- Seals the bolted cover of a small gearbox that holds oil for life.
- Datum: the output axis, x along it and y across it, in mm.
- Both joint faces share this outline, with 2 mm corner radii: (-21.5, -41.5), (31.5, -41.5), (31.5, -31), (37, -24), (37, 42), (-13, 42), (-13, 33), (-16, 28), (-16, -20), (-21.5, -26).
- The housing's opening runs from x = -10 to 22.5 and y = -38 to 38, less the corner beyond x = -1, y = 31. The cover's lip enters it with 0.8 mm of room. Round the lip's root the milling leaves a step 0.4 mm high, level with the gasket, and that has only 0.4 mm of room.
- Four M4 screws at (30, 36.5), (-6.5, 36.5), (-15.8, -35) and (30, -24); no hard stop under the cover.
- Warm polyglycol oil inside at up to 0.26 bar, light hosing outside.
- Both faces are milled.
- 4,000 a year.

With no hard stop, the gasket itself sets the gap under the cover. I let it fill the whole joint face, so the cover rests evenly and is not bent over a narrow seal at the screws. NBR-bonded cork suits this: it resists oil and gives way in thickness without spreading much sideways.

The sheet is 1 mm thick and the screws press it to 0.8 mm, a squeeze of 20 percent. The inner edge follows the housing's opening, which leaves the cover's lip its room. The narrowest run is 3.5 mm, along the edge at y = -41.5. The four holes are 4.4 mm, enough for M4 screws to pass, and leave at least 3.3 mm of cork beside them. A steel-rule die cuts outline, opening and holes in one stroke, so they stay in place to each other.

CAD program (CadQuery, mm):

```python
"""Cover gasket. It covers the whole joint face, and the screws pass through it."""

import cadquery as cq

CASE_END = 42
SUMP_X = (-10, 22.5)
SUMP_Y = 38
COVER_OUTLINE = [(-21.5, -41.5), (31.5, -41.5), (31.5, -31), (37, -24), (37, CASE_END), (-13, CASE_END), (-13, 33), (-16, 28), (-16, -20), (-21.5, -26)]
COVER_SCREWS = [(30, 36.5), (-6.5, 36.5), (-15.8, -35), (30, -24)]
COVER_GASKET_T = 1
GASKET_HOLE_D = 4.4


def sump_outline():
    (x0, x1), y = SUMP_X, SUMP_Y
    column = (COVER_SCREWS[1][0] + 5.5, COVER_SCREWS[1][1] - 5.5)
    return [(x0, -y), (x1, -y), (x1, y), (column[0], y), column, (x0, column[1])]


sump = (
    cq.Workplane("XY")
    .polyline(sump_outline())
    .close()
    .extrude(COVER_GASKET_T)
    .edges("|Z")
    .fillet(2.5)
)

gasket = (
    cq.Workplane("XY")
    .polyline(COVER_OUTLINE)
    .close()
    .extrude(COVER_GASKET_T)
    .edges("|Z")
    .fillet(2)
    .cut(sump)
    .faces(">Z")
    .workplane(origin=(0, 0, COVER_GASKET_T))
    .pushPoints(COVER_SCREWS)
    .hole(GASKET_HOLE_D)
)

result = gasket
```
